The inside of a delivery robot's cabin: walls and roof, open in front and below. It must leave at least 35 litres and wipe clean. Datum: top of the cabin floor, on the robot's axis, y ahead.

- Cabin floor: radius 206; M4 screws at (-156, 112), (±156, -75); M3 at (156, 112).
- Uprights, 19 square: centres (-160, 55), (160, -45), (±95, -180). Cable trunk 64 x 16 at (0, -179).
- A curved door, spanning 47 degrees either side of straight ahead, turns 90 degrees to the right round it. Its inside radius is 217 at the floor, 203 at height 100, 193 at 250 and 192 at 325.
- Door-arm screw heads: 443 up. The arm's tab, 40 wide, turns with the door and hangs in front of the roof, down to 430.5 up; its inner face is 187 from the axis.
- Service: display screws behind the back wall at x ±50, heights 234.5 and 334.5; three door screws above the roof on a 23 mm circle about the axis, one of them straight ahead while the door is shut; they turn with the door.

On a ramp 50 kg of goods leans on it with 85 N. 1,000 a year.

The door's path shapes this part. Opened, the panel's rear edge passes a back corner at a radius of 192 mm. A square corner would lie at about 210 mm there and be hit, so both back corners have a radius of 90 mm, which brings them to about 181 mm. The front edges follow the door, at least 3 mm inside it, and at the top they pass 2.7 mm inside the arm's tab.

One injection moulding in ABS, wall 3.5 mm, gives a smooth box without joints to clean. It is drawn upward, and the sides lean in by 0.6 degrees. It is 292 mm wide outside at the foot, between the uprights, and 440.5 mm high, just under the door arm's screws. That leaves about 40 litres inside.

A flange at the foot takes the four screws and is notched for uprights and trunk. Seven 9 mm ports lead to the display's and door's screws, and are plugged in use. Those in the roof are moulded; the four in the back lie across the draw and are drilled.

The roof's ports are placed for the open door, since no hand gets in while it is shut. Ports under the shut door's screws would miss their use: opened by 90 degrees, the door leaves each screw 30 degrees, or 6 mm, beside such a port. So the three ports are turned by 30 degrees about the axis, against the way the door opens, and meet the screws with the door fully open.

The model, in CadQuery:

```python
"""Liner. Here z counts from the ground: the top of the cabin floor, the brief's datum, is at z = 380.5."""

import math
import cadquery as cq

SIDES = (-1, 1)  # left, right
RIGHT = (1, 0, 0)
WALL = 3
SHELL_WALL = 3.5
MEDIUM = 3.04
PLATE = 4.76
THICK = 6.35
CLEAR = {3: 3.4, 3.5: 3.9, 4: 4.5, 6: 6.6}  # clearance holes, ISO 273 medium
PLUG_D = 9  # plugged holes that a screw and its driver pass


def grid(centre, across, along):
    """The four corners of a hole pattern."""
    return [(centre[0] + i * across / 2, centre[1] + k * along / 2) for k in SIDES for i in SIDES]


def ring(radius, count, start=0):
    return [(radius * math.cos(a), radius * math.sin(a)) for a in (math.radians(start + k * 360 / count) for k in range(count))]


CHASSIS_Z, PILLAR_L = 100, 115
CHASSIS_TOP = CHASSIS_Z + THICK
DECK_Z = CHASSIS_TOP + PILLAR_L
DECK_TOP = DECK_Z + PLATE
FLOOR_Z = DECK_TOP + PILLAR_L
FLOOR_TOP = FLOOR_Z + THICK
PICTURE_Z = 665
VESA = 100
DOOR_SWING = 90
CABIN_STANDOFF = 30
CABIN_Z = FLOOR_TOP + CABIN_STANDOFF
CABIN_TOP = CABIN_Z + MEDIUM
LINER_HALF, LINER_BACK, LINER_R, LINER_TOP, LINER_DRAFT, LINER_FLANGE = 146, -168, 90, 821, 0.6, 18
LINER_SCREWS = [(-156, 112), (-156, -75), (156, -75)]  # into standoffs
LINER_TIE = (156, 112)  # into the cabin floor only: the door's arm passes below
CABIN_R = 206
UPRIGHT = 19.05
UPRIGHTS = [(-160, 55), (160, -45), (-95, -180), (95, -180)]
TRUNK = (64, 16)
VESA_SCREWS = grid((0, PICTURE_Z), VESA, VESA)
UPPER_HUB = (32, 13, 11.5)


def level(z):
    return cq.Workplane("XY", origin=(0, 0, z))


def holes(d, points, z0, z1):
    return level(z0).pushPoints(points).circle(d / 2).extrude(z1 - z0)


def slope(degrees):
    return math.tan(math.radians(degrees))


def liner_plan(z, inset):
    half, back, r = LINER_HALF - inset, LINER_BACK + inset, LINER_R - inset
    return (
        level(z)
        .moveTo(-half, 260)
        .lineTo(-half, back + r)
        .tangentArcPoint((r - half, back), relative=False)
        .lineTo(half - r, back)
        .tangentArcPoint((half, back + r), relative=False)
        .lineTo(half, 260)
        .close()
    )


def cabin_flange(z):
    """The liner's flange, with the outline of the cabin floor, notched for the uprights and the harness."""
    notches = [(x + math.copysign(8, x) * (y > LINER_BACK), y - 8 * (y < LINER_BACK)) for x, y in UPRIGHTS]
    uprights = level(z - 1).pushPoints(notches).rect(UPRIGHT + 19, UPRIGHT + 19).extrude(WALL + 2).edges("|Z").fillet(3)
    trunk = level(z - 1).center(0, LINER_BACK - 21).rect(TRUNK[0] + 8, 40).extrude(WALL + 2).edges("|Z").fillet(3)
    return (
        liner_plan(z, -LINER_FLANGE)
        .extrude(WALL)
        .intersect(level(z).circle(CABIN_R).extrude(WALL))
        .cut(uprights)
        .cut(trunk)
    )


def liner_body(inset):
    height = LINER_TOP - inset - CABIN_TOP
    return (
        liner_plan(CABIN_TOP, inset)
        .extrude(height + 1, taper=LINER_DRAFT)
        .intersect(level(CABIN_TOP).rect(800, 800).extrude(height))  # levels the top
        .faces(">Z")
        .edges("not >Y")
        .fillet(12 - inset)
    )


LINER_FRONT = [(CABIN_R + 1, CABIN_TOP - 1), (CABIN_R + 0.5, CABIN_TOP + 5), (199, 480), (188, 630), (184, LINER_TOP + 1)]  # radius, z: 3 or more inside the door


def liner_front():
    """What is trimmed from the liner's open side to clear the door."""
    return (
        cq.Workplane("XZ")
        .polyline([*LINER_FRONT, (400, LINER_FRONT[-1][1]), (400, LINER_FRONT[0][1])])
        .close()
        .revolve(140, (0, 0, 0), (0, 1, 0))
        .rotate((0, 0, 0), (0, 0, 1), 20)
    )


VESA_PORTS = [
    cq.Plane(
        origin=(x, LINER_BACK + SHELL_WALL + (z - CABIN_TOP) * slope(LINER_DRAFT), z),
        xDir=RIGHT,
        normal=(0, 1, -slope(LINER_DRAFT)),
    )
    for x, z in VESA_SCREWS
]

liner = (
    liner_body(0)
    .union(cabin_flange(CABIN_TOP))
    .cut(liner_body(SHELL_WALL))
    .cut(liner_front())
    .cut(holes(CLEAR[4], LINER_SCREWS, CABIN_TOP - 1, CABIN_TOP + WALL + 1))
    .cut(holes(CLEAR[3], [LINER_TIE], CABIN_TOP - 1, CABIN_TOP + WALL + 1))
    .cut(holes(PLUG_D, ring(UPPER_HUB[2], 3, 90 - DOOR_SWING), LINER_TOP - 5, LINER_TOP + 1))  # to the upper hub's screws, where the open door brings them
)
for port in VESA_PORTS:  # to the display's screws
    liner = liner.cut(cq.Workplane(port).workplane(offset=1).circle(PLUG_D / 2).extrude(-6))

result = liner
```
